- The arm on top of a micro servo; wire links of 1 mm hook into it. z from the servo's underside.
- Shaft: 25-tooth spline, module 0.18, Ø4.86 mm over the teeth, z 30.8 to 33.8.
- Screw: M2.5 × 5 into the shaft's end, head Ø4.5 × 1.7 mm.
- The servo's roof round the shaft is at z 30.4. A bump on it, 4.25 mm or more from the axis, reaches z 30.8.
- One link must hook on 9.3 mm from the axis. Users also want shorter throws, and links on any of four sides.
- Loads at that link: 10 N lasting, 32 N in a stall (0.3 N m).
- Space: 25 mm across, up to z 42.
- Users take it off and refit it.
- Indoors, −10 to 45 °C; 10,000 a year.

Links on four sides lead to a cross. The long arms have 1.1 mm holes at 4.9, 7.1 and 9.3 mm, and the short arms at 5.8 and 8.0 mm.

The arms are 4.2 mm wide and 1.5 mm thick. In a stall, 32 N acts 5.4 mm beyond the hub: 173 N mm over a section modulus of 4.7 mm³ gives 37 MPa. PA6 carries that briefly, with little to spare when moist; the lasting load is a third of it. It is moulded, which also forms the fine spline.

The spline passes 0.3 N m / 2.25 mm = 133 N. Over about 2.1 mm of full engagement the plastic teeth see roughly 9 MPa in shear. A lead-in at the mouth helps users refit the arm.

The hub is 7.8 mm across and starts 0.5 mm above the roof, inside the bump. The screw presses 1 mm of plastic onto the shaft's end, and its head sits in a shallow rimmed pocket.

The part in build123d (millimetres):

```python
"""Horn."""

from math import acos, cos, pi, radians, sin, tan
from build123d import *

DRAFT, EDGE_R, LEAD_IN = 0.6, 0.2, 0.3
HUB_D, HUB_Z, HORN_Z, ARM_T, ARM_W, ARM_BLEND = 7.8, 30.9, 35.4, 1.5, 4.2, 2.4
LONG_ARM, SHORT_ARM = 10.7, 9.5
LONG_HOLES, SHORT_HOLES, LINK_HOLE_D = (4.9, 7.1, 9.3), (5.8, 8.0), 1.1
RIM_D, RIM_H, HEAD_POCKET_D, HEAD_SEAT_Z = 5.8, 0.4, 4.7, 34.8
NUB_L, NUB_W, NUB_H = 0.6, 0.6, 0.2
HORN_SCREW_D = 2.5
PRESSURE_ANGLE = 20
SHAFT_TOP = 33.8
SPLINE_MODULE = 0.18
SPLINE_TEETH = 25
SPLINE_ANGLE = 30
LEAD_PLAY = 0.2
UP = (Align.CENTER, Align.CENTER, Align.MIN)


def level(z):
    return Plane.XY.offset(z)


def drafted(outline, start, end, angle=DRAFT):
    """The outline drawn from one height to another, narrowing on its way by the draft."""
    way = Vector(0, 0, end - start).normalized()
    prisms = []
    for face in (level(start) * outline).faces():
        with BuildPart(mode=Mode.PRIVATE) as prism:
            extrude(face, amount=abs(end - start), dir=way)
            if angle:
                draft(prism.faces().filter_by(Plane.XY, reverse=True), Plane((0, 0, start), z_dir=way), angle)
        prisms.append(prism.part)
    return prisms


def discs(diameter, *places):
    with BuildSketch(mode=Mode.PRIVATE) as sketch:
        with Locations(*places):
            Circle(diameter / 2)
    return sketch.sketch


def mouth(diameter, place, z, way, size=LEAD_IN):
    """The lead-in of a bore that opens at height z, upward (way 1) or downward (way -1)."""
    return Solid.make_cone(diameter / 2 + size, diameter / 2, size, Plane((*place, z), z_dir=(0, 0, -way)))


def tip_diameter(module, teeth, shift):
    return module * (teeth + 2 + 2 * shift)


def gear_outline(module, teeth, shift=0.0, backlash=0.0, topping=0.0, pressure_angle=PRESSURE_ANGLE, first_tooth=0):
    """Involute teeth, 2.25 modules deep less the topping. Each root is one full radius, tangent to both flanks."""
    alpha, pitch = radians(pressure_angle), 2 * pi / teeth
    base_r, full_r = module * teeth / 2 * cos(alpha), tip_diameter(module, teeth, shift) / 2
    tip_r, root_r = full_r - topping * module, full_r - 2.25 * module
    half_tooth = (pi / 2 + 2 * shift * tan(alpha) - backlash / module) / teeth + tan(alpha) - alpha

    def roll(r):
        return acos(min(base_r / r, 1))

    def flank(r):
        return half_tooth - tan(roll(r)) + roll(r)

    def polar(r, angle):
        return r * cos(angle), r * sin(angle)

    foot_r = root_r
    for _ in range(12):
        gap = pitch / 2 - flank(foot_r)
        foot_r = root_r / (cos(gap) - sin(gap) * tan(pi / 4 - (roll(foot_r) + gap) / 2))
    radii = [foot_r + (tip_r - foot_r) * (k / 5) ** 1.5 for k in range(6)]
    with BuildSketch(mode=Mode.PRIVATE) as gear:
        with BuildLine():
            for k in range(teeth):
                middle = radians(first_tooth) + k * pitch
                rising = Spline([polar(r, middle - flank(r)) for r in radii])
                falling = Spline([polar(r, middle + flank(r)) for r in reversed(radii)])
                ThreePointArc(rising @ 1, polar(tip_r, middle), falling @ 0)
                ThreePointArc(falling @ 1, polar(root_r, middle + pitch / 2), polar(foot_r, middle + pitch - flank(foot_r)))
        make_face()
    return gear.sketch


def spline_outline():
    return gear_outline(SPLINE_MODULE, SPLINE_TEETH, pressure_angle=SPLINE_ANGLE)


underside = HORN_Z - ARM_T
with BuildPart() as horn:
    with BuildSketch(level(underside)) as cross:
        SlotOverall(2 * SHORT_ARM, ARM_W)
        SlotOverall(2 * LONG_ARM, ARM_W, rotation=90)
        fillet(cross.vertices().sort_by_distance((0, 0, 0))[:4], ARM_BLEND)
    extrude(amount=ARM_T, dir=(0, 0, 1))
    fillet(horn.edges().group_by(Axis.Z)[-1], EDGE_R)
    add(drafted(discs(HUB_D, (0, 0)), underside, HUB_Z))
    fillet(horn.edges().group_by(Axis.Z)[0], EDGE_R)
    # Rim round the screw head, with a nub between each two arms
    with Locations((0, 0, HORN_Z)):
        Cylinder(RIM_D / 2, RIM_H, align=UP)
        fillet(horn.edges().group_by(Axis.Z)[-1], EDGE_R / 2)
        with PolarLocations(RIM_D / 2, 4, 45):
            Box(2 * NUB_L, NUB_W, NUB_H, align=UP)
    with Locations((0, 0, HORN_Z + RIM_H)):
        CounterBoreHole((HORN_SCREW_D + LEAD_PLAY) / 2, HEAD_POCKET_D / 2, HORN_Z + RIM_H - HEAD_SEAT_Z)
    # Holes for the links
    for radii, angle in ((SHORT_HOLES, 0), (LONG_HOLES, 90)):
        for radius in radii:
            with Locations((0, 0, HORN_Z)), PolarLocations(radius, 2, angle):
                Hole(LINK_HOLE_D / 2)
    # Socket for the 25-tooth spline
    extrude(level(HUB_Z) * spline_outline(), amount=SHAFT_TOP - HUB_Z, dir=(0, 0, 1), mode=Mode.SUBTRACT)
    depth = 2.5 * SPLINE_MODULE
    add(mouth(SPLINE_MODULE * (SPLINE_TEETH - 2.75), (0, 0), HUB_Z, -1, depth), mode=Mode.SUBTRACT)

result = horn.part
```
